Design the block at the shoulder of a child's arm support. It swings on an upright pin and carries the two parallel bars of the upper arm.

From the upper level pin, the second level pin is 25 mm down and 2.5 mm back. The upright 6 mm pin is 25 mm back, in a fork with cheeks of 9 mm radius and 22.6 mm between bushes, centred 9 mm down; its stops meet this block 60° off the middle line.

The bars are 9 mm wide, start 7 mm from their pins and move from -75° to 30°. They end in metal eyes 4 mm thick and 5 mm in radius, with heels reaching 10.5 mm that can serve as stops. The upper bar lies 1.6 to 10.6 mm above the line through its pins, the lower bar as far below its own. The heels stand on those same sides, with their stop faces at 102° to the bars. A rubber buffer, 5 × 7 × 4 mm, must meet the upper heel at the top. The level pins run in bushes 5 × 6 × 5 with 10 mm flanges; their heads bear 8 mm from the middle. Under each head of the lower pin goes a wave washer, 0.5 mm high as fitted.

Expect about 8 N m of tipping at the upright pin, 5.9 N m on its stops, and 330 N on the buffer. 30 a year.

I make this a clevis 19 mm wide with a lug at its back. A slot 10 mm wide lets the bars swing in. Deeper in, bosses round the pins narrow it to 5 mm, so the 4 mm eyes run with 0.5 mm a side and the bushes are held close to them.

At the bottom of the travel the lower eye's heel lands on the floor of the narrow slot. At the top the upper eye's heel meets the buffer, in a pocket behind the upper pin, which an empty arm hits when it flies up.

ABS printed upright suits it, since a sideways push at the wrist then bends the cheeks along the layers. The seats for the bushes are reamed in line in a jig. Those of the lower pin are 0.3 mm deeper, which leaves room for a wave washer under each head.

The lug is 22.2 mm high, so it has 0.4 mm of end play. Wings beside it meet the fork about 11 mm from the pin and take the stop load. The open end is rounded at 8.5 mm.

CAD program (CadQuery, mm):

```python
"""Shoulder block."""

import math
import cadquery as cq

TRAVEL = {"shoulder lift": (-75, 30)}
PLAY = 0.5  # between printed faces that move
FIT = 0.2  # between printed faces that locate
LEAD_IN = 0.3
END_PLAY = 0.2
HINGE_BUSH = dict(bore=6, seat=8, length=6, flange=12, flange_t=1)
PIVOT_BUSH = dict(bore=5, seat=6, length=5, flange=10, flange_t=0.5)
HINGE_PIN = dict(d=6, head=10, key=3, thread=5, pitch=0.8)  # low-head shoulder screws and barrel nuts
EYE_T, JOURNAL_L = 4, 6
HEAD_AT = EYE_T / 2 + JOURNAL_L  # from a block's middle
WASHER_H = 0.5
LINK_H = 35
LINK_T = 12
FORK_R = 9
LUG_R = 7
WING_ANGLE, WING_TIP_R = 60, 1  # from the lug's middle line to each face
SWING_WING_R, SWING_WING_RUN = 14, 11  # from the pin to a wing's tip, and to where it has run out into the flank
CHEEK = HINGE_BUSH["length"] + 2 * END_PLAY - PLAY  # the lug runs on the ends of the bushes
BLOCK_W = 19
BLOCK_R = 8.5
PIN_GAP = 25
PIN_BOSS = 6
PIN_SKEW = 2.5  # the lower pin lies so far behind the upper one
LOWER_PIN = cq.Vector(-PIN_SKEW, -PIN_GAP)
BLOCK_EDGE_R = 2.5
SWING_OFFSET = 25
BAR = 9
BAR_START = 7
EYE_R = 5
HEEL_R = 10.5
HEEL_ANGLE = 102
BUFFER_AT, BUFFER_W, BUFFER_L, OVERRUN = 7.9, 5, 7, 20  # under the heel at the top of the shoulder lift, and the degrees that it gives


def polar(radius, angle):
    return cq.Vector(radius * math.cos(math.radians(angle)), radius * math.sin(math.radians(angle)))


def side_view(width):
    """The XZ plane moved to one flank, so that extruding by the width ends at the other."""
    return cq.Workplane("XZ", origin=(0, width / 2, 0))


def bore(mouth, diameter, depth):
    """A flat-bottomed bore with a lead-in."""
    r = diameter / 2
    return (
        cq.Workplane("XZ")
        .polyline([(0, -depth), (r, -depth), (r, -LEAD_IN), (r + LEAD_IN, 0), (0, 0)])
        .close()
        .revolve(360, (0, 0), (0, 1))
        .val()
        .moved(mouth)
    )


def both_ends(middle, length):
    return [
        middle * cq.Location((0, 0, 0), (1, 0, 0), turn) * cq.Location((0, 0, length / 2))
        for turn in (0, 180)
    ]


def cut_bush_seat(body, mouth, bush, sunk, depth):
    """The bore for a flanged bush, and a recess in which its flange's face lies so far sunk."""
    floor = sunk + bush["flange_t"]
    return (
        body
        .cut(bore(mouth, bush["flange"] + 2 * FIT, floor))
        .cut(bore(mouth * cq.Location((0, 0, -floor)), bush["seat"], depth - floor))
    )


def lug_wings(height, fork_radius, reach, run, width):
    """They stand clear of the fork's cheeks, and so meet its faces only far from the pin."""
    outline = (
        cq.Sketch()
        .polygon([
            (0, 0),
            polar(reach, -WING_ANGLE),
            (run, -width / 2),
            (run, width / 2),
            polar(reach, WING_ANGLE),
            (0, 0),
        ])
        .vertices("<Y or >Y")
        .fillet(WING_TIP_R)
        .reset()
        .circle(fork_radius + PLAY, mode="s")
    )
    return cq.Workplane(origin=(0, 0, -height / 2)).placeSketch(outline).extrude(height)


def lug_height(fork_height):
    return fork_height - 2 * (CHEEK + PLAY)


def lug(fork_height, fork_radius):
    """The tongue of an upright hinge. The screw's shoulder is a push fit in all of its height."""
    height, root = lug_height(fork_height), fork_radius + PLAY
    body = (
        cq.Workplane()
        .box(root + 1, LINK_T, height, centered=(False, True, True))
        .union(cq.Workplane().cylinder(height, LUG_R))
        .faces("|Z")
        .edges()
        .chamfer(PLAY)
    )
    for mouth in both_ends(cq.Location((0, 0, 0)), height):
        body = body.cut(bore(mouth, HINGE_PIN["d"], height / 2))
    return body


def end_room(pin, angle, way):
    """A line just behind the end of a bar that has swung to that angle about the pin."""
    root = pin + polar(BAR_START - PLAY, angle)
    return [root, root + polar(2 * BAR_START, angle + 90 * way)]


def block(back, second, travel, shoulders):
    """A clevis for two pins, the upper one at the origin. The bars run in its wide slot, and the eyes in its narrow one, where their heels land."""
    low, high = travel
    far, floor, lean = 3 * BLOCK_R, second.y - BLOCK_R, math.atan(second.x / second.y)
    nose = lambda z: (BLOCK_R / math.cos(lean) + z * math.tan(lean), z)
    body = (
        side_view(BLOCK_W)
        .polyline([(-back, BLOCK_R), (-back, floor), nose(floor), nose(BLOCK_R)])
        .close()
        .extrude(BLOCK_W)
        .edges("|Y")
        .filter(lambda e: e.Center().x > 0)
        .fillet(BLOCK_R)
        .faces("|Y")
        .edges("not <X")
        .fillet(BLOCK_EDGE_R)
    )

    eye_room = EYE_T + 2 * PLAY
    top, bottom = polar(HEEL_R + PLAY, high + HEEL_ANGLE), second + polar(HEEL_R + PLAY, low - HEEL_ANGLE)
    eyes = (
        side_view(eye_room)
        .center(second.x / 2, second.y / 2)
        .slot2D(
            second.Length + 2 * (EYE_R + PLAY),
            2 * (EYE_R + PLAY),
            math.degrees(math.atan2(second.y, second.x)),
        )
        .extrude(eye_room)
    )
    heels = (
        side_view(eye_room)
        .polyline([
            top,
            (0, 0),
            second,
            bottom,
            (bottom.x, second.y - far),
            (far, second.y - far),
            (far, far),
            (top.x, far),
        ])
        .close()
        .extrude(eye_room)
    )

    bar_room = BAR + 2 * PLAY
    bars = (
        cq.Sketch()
        .rect(2 * far, 4 * far)
        .polygon([*shoulders, (-2 * far, -2 * far), (-2 * far, far), shoulders[0]], mode="s")
        .push([(0, 0), (second.x, second.y)])
        .circle(PIN_BOSS, mode="s")
        .reset()
    )
    return (
        body
        .cut(eyes)
        .cut(heels)
        .cut(side_view(bar_room).placeSketch(bars).extrude(bar_room))
    )


def cut_level_pivot(body, pin, gap):
    """gap: between the bushes' flanges and the heads of the pin."""
    for mouth in both_ends(cq.Location((pin.x, 0, pin.y), (1, 0, 0), -90), BLOCK_W):
        body = cut_bush_seat(body, mouth, PIVOT_BUSH, BLOCK_W / 2 - HEAD_AT + gap, BLOCK_W / 2)
    return body


def arm_block(back):
    """The first pin has the buffer's pocket behind it. The second has room for the wave washers."""
    low, high = TRAVEL["shoulder lift"]
    first = cq.Vector(0, 0)
    inner, outer = (BUFFER_AT + way * (BUFFER_W / 2 + FIT) for way in (-1, 1))
    shoulders = [
        *reversed(end_room(first, high + OVERRUN, 1)),
        first,
        LOWER_PIN,
        *end_room(LOWER_PIN, low, -1),
    ]
    # X along the heel's face at the top of the lift, Y the way it moves
    pocket = (
        side_view(EYE_T + 2 * PLAY)
        .transformed(rotate=(0, 0, high + HEEL_ANGLE))
        .polyline([
            (EYE_R - 1, -1),
            (HEEL_R, -1),
            (HEEL_R + PLAY, 0),
            (HEEL_R + PLAY, BUFFER_L / 2),
            (outer, BUFFER_L),
            (inner, BUFFER_L),
        ])
        .close()
        .extrude(EYE_T + 2 * PLAY)
    )
    body = block(back, LOWER_PIN, (low, high), shoulders).cut(pocket)
    body = cut_level_pivot(body, first, END_PLAY)
    return cut_level_pivot(body, LOWER_PIN, WASHER_H)


SWING = (-SWING_OFFSET, 0, BLOCK_R - LINK_H / 2)

back = SWING_OFFSET - FORK_R - PLAY
result = (
    arm_block(back)
    .union(lug_wings(LINK_H, FORK_R, SWING_WING_R, SWING_WING_RUN, BLOCK_W).translate(SWING))
    .union(lug(LINK_H, FORK_R).translate(SWING))
)
```
